- The one shaft of a 400 W servo motor: rotor, brake, encoder magnet and output all sit on it.
- Stations in mm from the mounting face, + toward the output.
- Output: 14 h6 out to +30, key 5 x 5 x 20 centred at +18.5, M4 x 15 in the end.
- Lip seal for 15 mm, its lip at +0.1.
- Bearings: 15 mm bore from -4 to -15, fixed both ways with a 1 mm circlip in front; 10 mm bore from -102.7 to -108.7.
- Rotor pack: bore 16 mm, from -23 to -67; each sheet has a 3 mm tab reaching in to 6.8 mm from the axis.
- Brake hub: bore 12 mm, from -72 to -81, key 4 x 4 x 8.
- Magnet holder behind: M4 stud, 5 mm pilot.
- Loads: 3.82 N m, 196 N across at +18.5, 68 N along, 5000 rpm.
- Yearly need: 50,000.

Everything must slide on from an end, so the diameters fall both ways from a 19 mm collar: 15 and 14 to the front, 16, 12 and 10 to the rear. The collar stops the bearing on one side and the rotor pack on the other.

C45 is turned from bar, milled and ground. It can also be hardened where the seal lip runs. Strength is ample: the cross load bends the 14.3 mm circlip groove with 196 x 22.5 = 4400 N mm, or 15 MPa before the notch effect. Peak torque on the 11 mm left under the keyway gives another 15 MPa of shear.

The rotor seat is 16.04 mm for a press fit, with a groove 3.1 mm wide for the tabs, open toward the rear so that the sheets can enter. Behind the hub the shaft drops to 11.8 mm, so the hub slides freely until its seat. A short cone from 14 to 15 mm leads the seal lip on. The rear bore has a 5 mm pilot that centres the magnet holder better than a thread would.

The part in CadQuery (millimetres):

```python
"""Shaft."""

from math import radians, tan
import cadquery as cq

PILOT_H = 3
SHAFT_D, SHAFT_OUT = 13.995, 30
KEY_W, KEY_L, KEYWAY_DEPTH, KEY_Z, KEY_GRIP = 5, 20, 3, 18.5, 0.02  # DIN 6885 form A, keyway P9
END_THREAD, END_THREAD_L = 4, 15
HOUSING_REAR = -95
PITCH = {2: 0.4, 2.5: 0.45, 3: 0.5, 4: 0.7}
LEAD_IN = 0.5
FRONT_BEARING, FRONT_BEARING_Z = (15, 35, 11), -4  # 6202
FRONT_END = FRONT_BEARING_Z - FRONT_BEARING[2]
CLIP_D = 14.3
CLIP_GROOVE_W = 1.1
SEAT_GRIP = 0.01
STACK_FRONT = -25
CORE_BORE = 16
CORE_GRIP = 0.04
TAB_W, TAB_R, TAB_PLAY = 3, 6.8, 0.1  # each sheet's tab runs in a groove of the shaft
BALANCE_T = 2
COLLAR_D, COLLAR_REAR = 19, STACK_FRONT + BALANCE_T
SEAL_TRACK_END, NECK_D = PILOT_H + 1, 11.8  # a coupling's hub on the output end, with a chamfer of 1, stops at +3, which is 0.6 short of the seal's holder
BRAKE_SINK = 7  # into the rear shield
BRAKE_BACK = HOUSING_REAR - BRAKE_SINK
HUB_L = 9
HUB_BORE = 12
HUB_Z = -72
HUB_SLIP = 0.02
HUB_KEY_W = 4
HUB_KEY_L = 8
HUB_KEY_Z = HUB_Z - 4.4
HUB_KEYWAY_DEPTH = 2.5
TAB_GROOVE = (COLLAR_REAR - 0.4, HUB_Z - TAB_W)  # open toward the hub
REAR_BEARING, REAR_BEARING_Z = (10, 22, 6), BRAKE_BACK - 0.7  # 6900
SHAFT_END = REAR_BEARING_Z - REAR_BEARING[2]
HOLDER_PILOT_D = 5
HOLDER_PILOT_L = 1.5
TAIL_THREAD_L = 9


def half_section(*corners):
    """The outline (radius, z) of a round piece."""
    return cq.Workplane("XZ").polyline(corners).close()


def ring_section(inner_d, outer_d, z0, z1):
    return half_section((inner_d / 2, z0), (outer_d / 2, z0), (outer_d / 2, z1), (inner_d / 2, z1))


def tap_hole(size, thread_l):
    """A blind tapped hole, downward from the origin: the thread, and the drill's lead below it."""
    core, depth = (size - PITCH[size]) / 2, thread_l + 3 * PITCH[size]
    section = half_section((0, 0), (size / 2, 0), (size / 2, -thread_l), (core, -thread_l), (core, -depth), (0, -depth - core * tan(radians(20))))
    return section.revolve(360, (0, 0, 0), (0, 1, 0))


def shaft_steps():
    """Diameter and rear end of each step, from the output end back."""
    return [(SHAFT_D, SEAL_TRACK_END), (FRONT_BEARING[0] + SEAT_GRIP, FRONT_END), (COLLAR_D, COLLAR_REAR), (CORE_BORE + CORE_GRIP, HUB_Z),
            (HUB_BORE - HUB_SLIP, HUB_Z - HUB_L - 2), (NECK_D, REAR_BEARING_Z), (REAR_BEARING[0] + SEAT_GRIP, SHAFT_END)]


def shaft_outline():
    """Radius and z along the shaft: a low step is a cone, which leads a seal or hub on; a high one is a chamfered shoulder."""
    steps = shaft_steps()
    outline = [(SHAFT_D / 2 - LEAD_IN, SHAFT_OUT), (SHAFT_D / 2, SHAFT_OUT - LEAD_IN)]
    for (d, z), (next_d, _) in zip(steps, steps[1:]):
        low, high, way = min(d, next_d) / 2, max(d, next_d) / 2, 1 if next_d < d else -1
        edge = min(LEAD_IN, (high - low) / 4)
        rise = [(low, z), (high, z + 0.8 * way)] if high - low < 0.6 else [(low, z), (high - edge, z), (high, z + edge * way)]
        outline += rise[::-way]
    return [*outline, (steps[-1][0] / 2, SHAFT_END + LEAD_IN), (steps[-1][0] / 2 - LEAD_IN, SHAFT_END)]


def keyway(floor_y, z, length, width):
    """A round-ended slot along the shaft, from its floor outward."""
    plane = cq.Plane(origin=(0, floor_y, z), xDir=(0, 0, 1), normal=(0, 1, 0))
    return cq.Workplane(plane).slot2D(length, width).extrude(KEY_W)


shaft = half_section((0, SHAFT_OUT), *shaft_outline(), (0, SHAFT_END)).revolve(360, (0, 0, 0), (0, 1, 0))
clip_groove = ring_section(CLIP_D, COLLAR_D, FRONT_BEARING_Z, FRONT_BEARING_Z + CLIP_GROOVE_W).revolve(360, (0, 0, 0), (0, 1, 0))
holder_pilot = cq.Workplane("XY", origin=(0, 0, SHAFT_END)).circle(HOLDER_PILOT_D / 2).extrude(HOLDER_PILOT_L + 0.5)

result = (
    shaft
    .cut(clip_groove)
    .cut(tap_hole(END_THREAD, END_THREAD_L).translate((0, 0, SHAFT_OUT)))
    .cut(tap_hole(END_THREAD, TAIL_THREAD_L).rotate((0, 0, 0), (1, 0, 0), 180).translate((0, 0, SHAFT_END)))
    .cut(holder_pilot)
    .cut(keyway(SHAFT_D / 2 - KEYWAY_DEPTH, KEY_Z, KEY_L, KEY_W - KEY_GRIP))
    .cut(keyway(TAB_R - 2 * TAB_PLAY, sum(TAB_GROOVE) / 2, TAB_GROOVE[0] - TAB_GROOVE[1], TAB_W + TAB_PLAY))
    .cut(keyway(HUB_BORE / 2 - HUB_KEYWAY_DEPTH, HUB_KEY_Z, HUB_KEY_L, HUB_KEY_W))
)
```
